- Floor and equipment wall of a control cabinet on a moving carriage; 200 a year.
- Datum: cabinet middle, floor underside. A 2 mm shell forms sides and roof: inside width 596, roof underside at 488, corner radius 3, depth 430.
- Floor: M8 screws at ±260 across, ±170 deep.
- Wall units, 21 kg, up to 220 deep. M5 screws above and below each, as x (pitch):
 - centred 130 up: −262 (104); −202, −142, −80, −20, 111 (99); 48 (134); 161 (174);
 - centred 345 up: −240, −40, 50, 145, 230 (204).
- Two circuit boards on M3 standoffs: 82 x 132 about (238, 130); 56 x 22 about (−50, 46).
- Dust must stay out.
- The earth terminal, at x = 111, is bonded to the wall by its two screws.

The wall carries 21 kg that hangs forward on a moving carriage, and the floor carries the wall. I make both from one S235 sheet, laser-cut and folded once, so the most loaded corner is a bend and not a seam.

The sheet is 5 mm, where the shell is 2. That gives M5 six turns of thread, so the 26 unit screws and eight standoffs go straight into the wall, with no nuts behind it. It also keeps the wall stiff under the deepest unit. The bend has a 6 mm inside radius.

The width is 596 and the wall rises to 488, so the tray meets the shell all round and the seam can be welded tight against dust. The wall's two upper corners are nipped to clear the shell's rounded bends. Four 9 mm holes in the floor take the M8 screws. The threads are made after folding, and the cabinet is powder-coated after welding. All 34 threads are plugged for the coating: powder would jam the screws, and would insulate the two that bond the earth terminal to the wall.

The part in OpenSCAD (millimetres):

```openscad
// Cabinet tray. Its wall reaches the roof, with corners nipped for the shell's bends; the seam is welded all round.
// The origin is the brief's datum, but the finished part is turned a quarter about z: its depth runs along x, with the wall at +x, and the brief's x runs along -y.

$fn = 96;
eps = 0.1;

CLEARANCE_M8 = 9;
CABINET = [600, 430, 490];
CABINET_T = 2;
CABINET_TRAY_T = 5;
CABINET_SCREWS = [260, 170];
WALL_UNITS = [  // x, z, width, height, count
    [-262, 130, 54, 90, 1],    // Welder breaker
    [-202, 130, 55, 85, 2],    // Welder contactor
    [-80, 130, 55, 85, 2],     // Contactor
    [48, 130, 70, 120, 1],     // Mains filter
    [111, 130, 44, 85, 1],     // Earth terminal
    [161, 130, 45, 160, 1],    // Safety controller
    [-140, 345, 250, 190, 1],  // Arm amplifier
    [50, 345, 80, 190, 1],     // Track amplifier
    [145, 345, 60, 190, 1],    // Motion controller
    [230, 345, 65, 190, 1],    // Power supply
];
CONTACTOR_PITCH = 60;
RELAY_BOARD_AT = [238, 130];
TRACK_BATTERY_AT = [-50, 46];
RELAY_BOARD = [140, 90];
BATTERY_BOARD = [64, 30];
BOARD_EDGE = 4;

CAB_D = CABINET[1];
TRAY_TOP = CABINET[2] - CABINET_T;
TRAY_WIDTH = CABINET[0] - 2 * CABINET_T;
BEND_RADIUS = 6;  // inside
NIP = 4;

function spaced(count, pitch) = [for (k = [0 : count - 1]) (k - (count - 1) / 2) * pitch];

function arc(centre, r, from, to, steps = 24) =
    [for (k = [0 : steps]) let (a = from + (to - from) * k / steps) centre + r * [cos(a), sin(a)]];

module grid(xs, ys) {
    for (x = xs, y = ys) translate([x, y, 0]) children();
}

module corners(x, y) {
    grid([-x, x], [-y, y]) children();
}

// Goes down from the face, through the sheet.
module hole(d) {
    translate([0, 0, -CABINET_TRAY_T - eps])
        cylinder(d = d, h = CABINET_TRAY_T + 2 * eps);
}

module board_holes(size) {
    corners(size[0] / 2 - BOARD_EDGE, size[1] / 2 - BOARD_EDGE) hole(3);
}

// The wall's inner face: x is the brief's x, y is up and z points out of it.
module on_wall() {
    translate([CAB_D / 2 - CABINET_TRAY_T, 0, 0]) rotate([90, 0, -90]) children();
}

module folded() {
    t = CABINET_TRAY_T;
    outer = BEND_RADIUS + t;
    bend = [CAB_D / 2 - outer, outer];
    rotate([90, 0, 0])
        linear_extrude(TRAY_WIDTH, center = true)
            polygon(concat(
                [[-CAB_D / 2, 0]],
                arc(bend, outer, -90, 0),
                [[CAB_D / 2, TRAY_TOP], [CAB_D / 2 - t, TRAY_TOP]],
                arc(bend, BEND_RADIUS, 0, -90),
                [[-CAB_D / 2, t]]
            ));
}

module wall_screws() {
    for (unit = WALL_UNITS, k = [0 : unit[4] - 1]) {
        w = unit[2];
        h = unit[3];
        translate([unit[0] + CONTACTOR_PITCH * k, unit[1], 0])
            grid(spaced(w > 100 ? 2 : 1, w - 50), spaced(2, h + 14)) hole(5);
    }
}

module wall_standoffs() {
    translate(RELAY_BOARD_AT) rotate(90) board_holes(RELAY_BOARD);
    translate(TRACK_BATTERY_AT) board_holes(BATTERY_BOARD);
}

module nips() {
    grid(spaced(2, TRAY_WIDTH), [TRAY_TOP])
        rotate(45) cube([NIP, NIP, 20], center = true);
}

difference() {
    folded();
    on_wall() {
        nips();
        wall_screws();
        wall_standoffs();
    }
    translate([0, 0, CABINET_TRAY_T])
        corners(CABINET_SCREWS[1], CABINET_SCREWS[0]) hole(CLEARANCE_M8);
}
```
